Air for a robot's mist blower enters through slots in its rear cover. We want a closed box behind them that holds a filter and leads the air into a pipe.

Datum: middle of the slots, on the cover's inner face; x to the robot's left.
- Slots: a field 56 mm wide and 158 mm high. The cover comes off rearward for filter changes, and closes on a gasket squeezed to 2 mm.
- Filter: 6 mm foam, cut to suit.
- Pipe: 63 mm outside, level, arriving from the front 42 mm above the datum, cut to length. It pushes in and seals on a 62 x 3 O-ring.
- Deck above: underside 106 mm up, can be drilled; it carries the box. A block hangs from it at x +6 to +46, down to 91 mm.

Reach forward at most 70 mm. Flow up to 45 m³/h, pressure up to 3 mbar, damp air. 200 a year.

Pocket, hollow, pipe socket and hangers in one piece would need a costly mould with slides. At 200 a year I sinter it in PA12, with 2 mm walls.

The body is 78 x 176 x 32 mm, so its top ends 3 mm under the hanging block. The rim is 6 mm wide to carry the gasket and frames the whole field of slots. A 4 mm deep pocket plus the 2 mm gasket holds the 6 mm foam flush against the cover. A 4 mm ledge holds it while it is clean, round an opening of 58 x 156 mm. Once clogged, the foam can see the full 3 mbar: on the ledge alone, at a modulus of 0.1 MPa, it would sag by about 25 mm across the 58 mm and slip off into the box. So four bars 3 mm wide and 2 mm thick cross the opening, evenly spaced and level with the ledge. Over the 28.8 mm between them the foam sags by about 1.5 mm, and the air moves at only 1.5 m/s.

The socket is 20 mm deep with a 64 mm bore and a lead-in. Its groove is 68 mm across, so the 3 mm ring is squeezed by 0.5 mm on the pipe.

Two 10 mm bosses rise 18 mm to the deck and take M4 inserts. They stand at x -26 and -4, clear of the block.

The bosses carry the box's weight, but can't hold the gasket's push by themselves. A 3 mm gasket of closed-cell EPDM, squeezed to 2 mm, presses with about 0.03 MPa on 2850 mm², which is 86 N, 106 mm below the deck. Under that the bosses alone would bend by about 5 degrees, and the box would swing forward and leave the gasket open at its foot. So a lug under the foot, 12 mm wide and 13 mm long, takes a third M4 insert at x 0, 95 mm below the datum. Its 10 mm boss stands 2 mm proud of the rim, clear of the gasket, so that it meets the cover. An M4 x 8 screw through the cover holds the two together, and comes out for filter changes. It takes about 45 N of the push, and the bosses the rest. I ask the cover's designer for a 5 mm hole at that place.

CAD program (build123d, mm):

```python
"""Filter box. It hangs from the top deck on two bosses, and the rear cover closes on its gasket and is screwed to its foot.
Drawn in the robot's coordinates, y to the rear and z up: the brief's datum lies at (-76, 223.5, 760)."""

from build123d import *

SIDES = (-1, 1)
HALF_D = 225  # depth
SKIN = 1.5
BASE_TOP = 250
VENT_AT = (-76, 760)
FILTER_T = 6
FRAME_H = 616
TOP_DECK_Z = BASE_TOP + FRAME_H
GASKET_SET = 2
BLOWER_AT = (0, -30)
BLOWER_T = 33
BLOWER_FACE, BLOWER_BACK = (BLOWER_AT[1] + s * BLOWER_T / 2 for s in SIDES)
INTAKE, INTAKE_AT, INTAKE_SOCKET, INTAKE_GROOVE, INTAKE_PLAY = (63, 1.8), (VENT_AT[0], 802), (73, 20), 68, 1  # socket: outside, depth
DUCT_WALL = 2
FILTER_BOX, FILTER_RIM, FILTER_LEDGE, FILTER_R = (78, 176, 32), 6, 4, 8
FILTER_MOUTH = HALF_D - SKIN - GASKET_SET
FILTER_BACK, FILTER_PAD = FILTER_MOUTH - FILTER_BOX[2], (FILTER_BOX[0] - 2 * FILTER_RIM, FILTER_BOX[1] - 2 * FILTER_RIM)
FILTER_HOLES = [(-102, 200), (-80, 200)]
FILTER_BARS = (4, 3)  # number, width: they keep a clogged filter from being sucked in
FILTER_LUG, FILTER_LUG_AT = (12, 13), (VENT_AT[0], VENT_AT[1] - 95)  # width, length; x, z of the screw that holds the foot to the cover
SEAL_GROOVE = (80, 4, 8)  # not used here (INTAKE_GROOVE is the diameter); width; distance of its middle from the socket's mouth


def level(z):
    return Plane.XY.offset(z)


def facing_front(y):
    """Sketch axes x and z; the normal points to the front."""
    return Plane.XZ.offset(-y)


def bosses(plane, points, d, height, mode=Mode.ADD):
    with BuildSketch(plane) as s:
        with Locations(*points):
            Circle(d / 2)
    extrude(s.sketch, height, dir=plane.z_dir, mode=mode)


def holes(plane, points, d, depth):
    bosses(plane, points, d, depth, Mode.SUBTRACT)


def pads(plane, points, size, r, height, mode=Mode.ADD):
    with BuildSketch(plane) as s:
        with Locations(*points):
            SlotOverall(max(size), min(size), rotation=90 * (size[1] > size[0])) if 2 * r >= min(size) else RectangleRounded(*size, r)
    extrude(s.sketch, height, dir=plane.z_dir, mode=mode)


def windows(plane, points, size, r, depth):
    pads(plane, points, size, r, depth, Mode.SUBTRACT)


def outline(plane, corners):
    """A polygon; a corner (u, v, r) is rounded."""
    with BuildSketch(plane) as s:
        Polygon(*[c[:2] for c in corners], align=None)
        for u, v, r in (c for c in corners if len(c) == 3):
            fillet(s.vertices().sort_by_distance((u, v, 0))[0], r)
    return s.sketch


INTAKE_SOCKETS = [Plane((INTAKE_AT[0], y, INTAKE_AT[1]), x_dir=(1, 0, 0), z_dir=(0, way, 0)) for y, way in ((BLOWER_FACE, 1), (FILTER_BACK, -1))]


def intake_socket(plane):
    """A push-fit socket for the intake pipe, with a lead-in and an O-ring's groove, standing on a duct's wall."""
    r, outside, depth = (INTAKE[0] + INTAKE_PLAY) / 2, INTAKE_SOCKET[0] / 2, INTAKE_SOCKET[1]
    z0, z1 = socket_groove(depth, -1)
    half = [(r, 0), (outside, 0), (outside, depth), (r + 1, depth), (r, depth - 2), (r, z1), (INTAKE_GROOVE / 2, z1), (INTAKE_GROOVE / 2, z0), (r, z0)]
    revolve(outline(Plane(plane.origin, x_dir=plane.x_dir, z_dir=-plane.y_dir), half), Axis(plane.origin, plane.z_dir))
    holes(plane, [(0, 0)], INTAKE[0] - 2 * INTAKE[1], -DUCT_WALL)


def socket_groove(mouth, way):
    return sorted(mouth + way * (SEAL_GROOVE[2] + s * SEAL_GROOVE[1] / 2) for s in SIDES)


mouth, (w, h, depth), pocket = facing_front(FILTER_MOUTH), FILTER_BOX, FILTER_T - GASKET_SET
with BuildPart() as p:
    pads(mouth, [VENT_AT], (w, h), FILTER_R, depth)
    bosses(level(TOP_DECK_Z), FILTER_HOLES, 10, VENT_AT[1] - TOP_DECK_Z)
    holes(level(TOP_DECK_Z), FILTER_HOLES, 5, -9)
    # the lug's upper end lies inside the box; its boss meets the cover
    pads(mouth, [(FILTER_LUG_AT[0], FILTER_LUG_AT[1] + 4)], (FILTER_LUG[0], FILTER_LUG[0] + 8), FILTER_LUG[0] / 2, FILTER_LUG[1])
    bosses(mouth, [FILTER_LUG_AT], 10, -GASKET_SET)
    holes(mouth.offset(-GASKET_SET), [FILTER_LUG_AT], 5, 9)
    windows(mouth, [VENT_AT], FILTER_PAD, FILTER_R - FILTER_RIM, pocket)
    # the openings leave the bars between them, level with the ledge
    count, bar = FILTER_BARS
    pitch = (FILTER_PAD[1] - 2 * FILTER_LEDGE + bar) / (count + 1)
    openings = [(VENT_AT[0], VENT_AT[1] + pitch * (k - count / 2)) for k in range(count + 1)]
    windows(mouth, openings, (FILTER_PAD[0] - 2 * FILTER_LEDGE, pitch - bar), 2, pocket + DUCT_WALL)
    windows(mouth.offset(pocket + DUCT_WALL), [VENT_AT], (w - 2 * DUCT_WALL, h - 2 * DUCT_WALL), FILTER_R - DUCT_WALL, depth - pocket - 2 * DUCT_WALL)
    intake_socket(INTAKE_SOCKETS[1])

result = p.part
```
